- Fingers turn this nut to set, ease or lock the pressure of a leaf clip on a chip holder.
- Datum: the clip's top face, 14.5 mm above the microscope stage. A stainless M4 stud stands 4.2 mm above it.
- The clip's eye has a 4.3 mm hole and rests on a fixed ring from 2.75 to 5.15 mm radius.
- The nut must clamp the eye flat over that ring, yet rub at a clearly smaller radius than the ring's rim, so that turning it doesn't swing the clip.
- Locking torque is 0.2 N m. Strong fingers reach 0.6 N m.
- The height limit is 30 mm above the stage, with the nut backed off three turns (2.1 mm).
- Washed with detergent and handled with wet gloves.
- 600 a year.

The nut has to be big for fingers and small for the clip, so it has two diameters. The knurled body is 10.5 mm across, and 0.2 N m takes about 19 N from each of two fingers. Below it a boss 6.5 mm across and 1 mm high does the pressing. Its face ends at 3.15 mm radius, 0.4 mm past the ring's inner edge, so the eye is squeezed flat, but well inside the ring's 5.15 mm rim, which holds the clip until the eye seats.

The top is closed, so no stud end meets the finger. That makes the thread blind. It runs 7.4 mm deep for a stud that enters 4.2 mm, so the nut seats on the clip and never on the stud's end. At 10 mm high it reaches 26.6 mm above the stage when backed off.

It is turned from brass, which knurls cleanly and doesn't gall on stainless, then nickel-plated.

The model, in FreeCAD:

```python
"""Thumb nut. Knurled, with a closed top, a blind M4 thread and a boss that bears on the clip."""

from math import radians, tan

import FreeCAD as App
import Part
from FreeCAD import Vector

STUD_D = 4
STUD_PITCH = 0.7
NUT_D, NUT_H, NUT_CHAMFER = 10.5, 10, 0.4  # the knurl is drawn plain
BOSS_D, BOSS_H = 6.5, 1
NUT_THREAD_L, NUT_DRILL_L = 7.4, 8.5  # the tap goes over four pitches past the stud's end
EDGE, SEAT_EDGE, DRILL_ANGLE = 0.2, 0.1, 140  # broken edges and the drills' point


def rims(part):
    """The round edges, lowest first."""
    circles = [e for e in part.Edges if isinstance(e.Curve, Part.Circle)]
    return sorted(circles, key=lambda e: e.CenterOfMass.z)


def blind_thread(d, pitch, thread_l, drill_l):
    """Half section of a tapped hole up from z = 0: countersunk mouth, thread, and the tap drill's end."""
    core_r = (d - pitch) / 2
    point = core_r / tan(radians(DRILL_ANGLE / 2))
    return [(0, 0), (d / 2 + EDGE, 0), (d / 2, EDGE), (d / 2, thread_l), (core_r, thread_l), (core_r, drill_l), (0, drill_l + point)]


nut = Part.makeCylinder(NUT_D / 2, NUT_H - BOSS_H, Vector(0, 0, BOSS_H))
nut = nut.makeChamfer(NUT_CHAMFER, rims(nut))
boss = Part.makeCylinder(BOSS_D / 2, BOSS_H)
boss = boss.makeChamfer(SEAT_EDGE, [rims(boss)[0]])
nut = nut.fuse(boss).removeSplitter()

points = [Vector(x, 0, z) for x, z in blind_thread(STUD_D, STUD_PITCH, NUT_THREAD_L, NUT_DRILL_L)]
section = Part.Face(Part.makePolygon(points + points[:1]))
nut = nut.cut(section.revolve(Vector(0, 0, 0), Vector(0, 0, 1), 360))

result = nut
Part.show(result)
```
